- Closes a window in the back of a leg brace's rigid thigh shell with something that yields to muscle and to a chair's edge.
- Datum: floor below the knee axis; x back, y inward, z up.
- Its seat is inside the shell: outer wall y = -61.5 at z 550, leaning 5°; back x = 95.5 at z 628, leaning back 13°; inner wall y = 63, leaning 1°; bends of radius 43.5 between them.
- On the side walls the leg's pad lies 1.5 inside the seat.
- Window's edge, x/z: 91/750, 86/700, 84/672, 86/646, 95/626; its lower edge at the back is about z 626. It is open at the top.
- The seat reaches x 68 at the sides and z 611 below.
- The wearer leans up to 1230 N on the whole thigh shell.
- One per brace, 400 a year, each to measure.

It must bend with the thigh yet bridge a window, so I use a firm fabric, 1.5 mm thick, which just fills the gap between seat and pad on the side walls. The seat is three flats with two rolled bends. A piece cut flat by laser therefore lies in it without folds, and no wearer needs a tool.

It goes in from the leg's side, so the thigh presses it outward against the shell's edge and the bond isn't peeled. It overlaps the window by about 10 mm at the sides and 14 mm below. At the back its upper edge stops at about z 727, while two ears run up the sides to z 754. The soft edge in the middle is then free to give where the wearer sits on it.

The part in build123d (millimetres):

```python
"""Soft panel."""

from math import cos, radians, sin
from build123d import *

THIGH_ROOM = ((-42, -60, 550, -125, 2.5, 120), (0, -60, 550, -90, -5, 42), (63.8, 0, 543, 0, -16, 42), (0, 61.5, 550, 90, -1, 120), (-42, 61.5, 550, 125, 6))
PANEL_TRIM = (((80, 754), (94, 753), (106, 747), (115, 735), (122, 718)), ((140, 718),), ((140, 612),), ((92, 612), (80, 626), (74, 645), (74, 675), (78, 715)))
PANEL_FLATS, PANEL_WALL = (THIGH_ROOM[1], (94, 0, 628, 0, -13, 42), THIGH_ROOM[3]), 1.5  # of its inner face


def polar(r, angle, centre=(0, 0)):
    return (centre[0] + r * cos(radians(angle)), centre[1] + r * sin(radians(angle)))


def side(at, y=0, lean=0):
    """A frame in the side view: X back, Y up, Z toward the leg's outer side."""
    return Pos(at[0], y, at[1]) * Rot(90, 0, 0) * Rot(0, 0, lean)


def curve(runs, z=0):
    """A closed line of smooth runs, joined by straights."""
    runs, edges = [[Vector(*p, z) for p in run] for run in runs], []
    for run, after in zip(runs, runs[1:] + runs[:1]):
        if len(run) > 1:
            edges.append(Edge.make_spline(run) if len(run) > 2 else Edge.make_line(*run))
        if (run[-1] - after[0]).length > 1e-6:
            edges.append(Edge.make_line(run[-1], after[0]))
    return Wire(edges)


def slab(face, z0, z1):
    return Solid.extrude(Pos(0, 0, z0) * face, (0, 0, z1 - z0))


def disc(d, at=(0, 0)):
    return Face(Wire.make_circle(d / 2, Plane((*at, 0))))


FAR = 560  # beyond any piece


def above(at, size=400):
    """All that lies over a frame's XY plane."""
    return at * Solid.make_box(size, size, size, Plane((-size / 2, -size / 2, 0)))


def trim(runs):
    """All that lies within a trim line, seen from the side."""
    return side((0, 0)) * slab(Face(curve(runs)), -120, 120)


def facing(flat):
    return Vector(*polar(cos(radians(flat[4])), flat[3]), sin(radians(flat[4])))


def grown_by(flats, out):
    return tuple((*(Vector(flat[:3]) + facing(flat) * out), *flat[3:5], *(r + out for r in flat[5:])) for flat in flats)


def bends_of(flats):
    """Each bend: a frame on its axis with X toward where it begins, its radius (a negative one is a hollow), and its angle."""
    bends = []
    for a, b in zip(flats, flats[1:]):
        m, n, r = facing(a), facing(b), a[5]
        axis = m.cross(n)
        at = n.cross(axis) * (m.dot(Vector(a[:3])) - r) + axis.cross(m) * (n.dot(Vector(b[:3])) - r) + axis * axis.dot(Vector(a[:3]))
        bends.append((Location(Plane(at / axis.dot(axis), m if r > 0 else -m, axis)), r, m.get_angle(n)))
    return bends


def rolled(flats, thick, zone, ends=True):
    """A sheet that lines flats and their bends, as far as it lies in a zone. Its edges are square to it."""
    bends, pieces = bends_of(flats), []
    before, after = [above(at * Rot(-90, 0, 0), 2 * FAR) for at, _, _ in bends], [above(at * Rot(0, 0, angle) * Rot(90, 0, 0), 2 * FAR) for at, _, angle in bends]
    for k, flat in enumerate(flats):
        if ends or 0 < k < len(bends):
            pieces.append((Plane(flat[:3], z_dir=facing(flat)) * disc(FAR), after[k - 1:k] + before[k:k + 1], facing(flat)))
        for at, r, angle in bends[k:k + 1]:
            pieces.append((at * Face.revolve(Edge.make_line((abs(r), 0, -FAR), (abs(r), 0, FAR)), angle, Axis.Z), after[k - 1:k] + before[k + 1:k + 2], facing(flat) + facing(flats[k + 1])))
    solids = []
    for face, neighbours, out in pieces:
        found = face & zone
        if found:
            solids += [Solid.thicken(part, -thick, out) for part in (Sketch(found.faces()) - neighbours).faces()]
    return solids


flats = grown_by(PANEL_FLATS, PANEL_WALL)
thick = PANEL_WALL
zone = trim(PANEL_TRIM)
ends = True

with BuildPart() as part:
    add(rolled(flats, thick, zone, ends))

result = part.part
```
